We need the piece that holds a mobile robot's two charging contacts on its steel nose plate and keeps them apart electrically. The circuit is 58 V with a 30 A fuse, outdoors and wet.

Heights are from the ground, widths from the robot's centre line. The contacts are nickel-plated brass bars, 76 long and 14 high, centred at heights 203 and 238. Each is held from behind by two M5 screws, 14 to each side of the centre. The screws run in metal sleeves 8 mm across, cut to this part's thickness, so that their clamping force needn't pass through it.

The plate is flat from 187 to 280 high and free for 70 to each side. Behind the contacts it has an opening from 193.5 to 247.5 high and 56 wide, for the cable lugs. Dock pads press each contact with 50 N. One per robot, 60 a year.

Wet insulation at 58 V points to a plastic that takes up little water, and 60 a year doesn't pay for a mould. So the block is milled from acetal plate, 122 × 80 × 14 mm, with 8 mm corner radii.

It is centred at height 229. That puts the contacts 26 below and 9 above its middle, with 21 mm of plastic between the poles and 7 mm below the lower one. Four 8.2 mm holes pass the contacts' sleeves freely. Screw tension therefore runs from metal to metal, and creep in the acetal can't loosen the joint.

Four M5 screws hold the block to the plate, 49 mm to each side and 25 mm up and down, clear of the plate's opening. Their heads lie in counterbores 10 across and 6 deep, below the face, where a dock pad can't touch them. From a counterbore's edge to the end of a contact is 6 mm, and 8 mm of plastic stays under each head.

CAD program (build123d, mm):

```python
"""Charging block. Its back lies on z = 0, and y points up from its middle, which is 229 above the ground."""

from build123d import *

CLEAR = {3: 3.4, 4: 4.5, 5: 5.5, 6: 6.6, 8: 9, 10: 10.2}  # clearance holes by screw size
BLOCK_W, BLOCK_H, BLOCK_T, BLOCK_R, BLOCK_Z, BLOCK_SCREW_Y, BLOCK_SCREW_Z = 122, 80, 14, 8, 229, 49, 25
CONTACT_Z = (203, 238)
CONTACT_SCREW_Y = 14
SLEEVE_HOLE = 8.2


def four(x, y):
    return [(a * x, b * y) for a in (-1, 1) for b in (-1, 1)]


CONTACT_SCREWS = [(a * CONTACT_SCREW_Y, z - BLOCK_Z) for z in CONTACT_Z for a in (-1, 1)]

with BuildPart() as block:
    with BuildSketch():
        RectangleRounded(BLOCK_W, BLOCK_H, BLOCK_R)
    extrude(amount=BLOCK_T)
    with Locations(Plane.XY.offset(BLOCK_T)):
        with Locations(*four(BLOCK_SCREW_Y, BLOCK_SCREW_Z)):
            CounterBoreHole(CLEAR[5] / 2, 5, 6)
        with Locations(*CONTACT_SCREWS):
            Hole(SLEEVE_HOLE / 2)

result = block.part
```
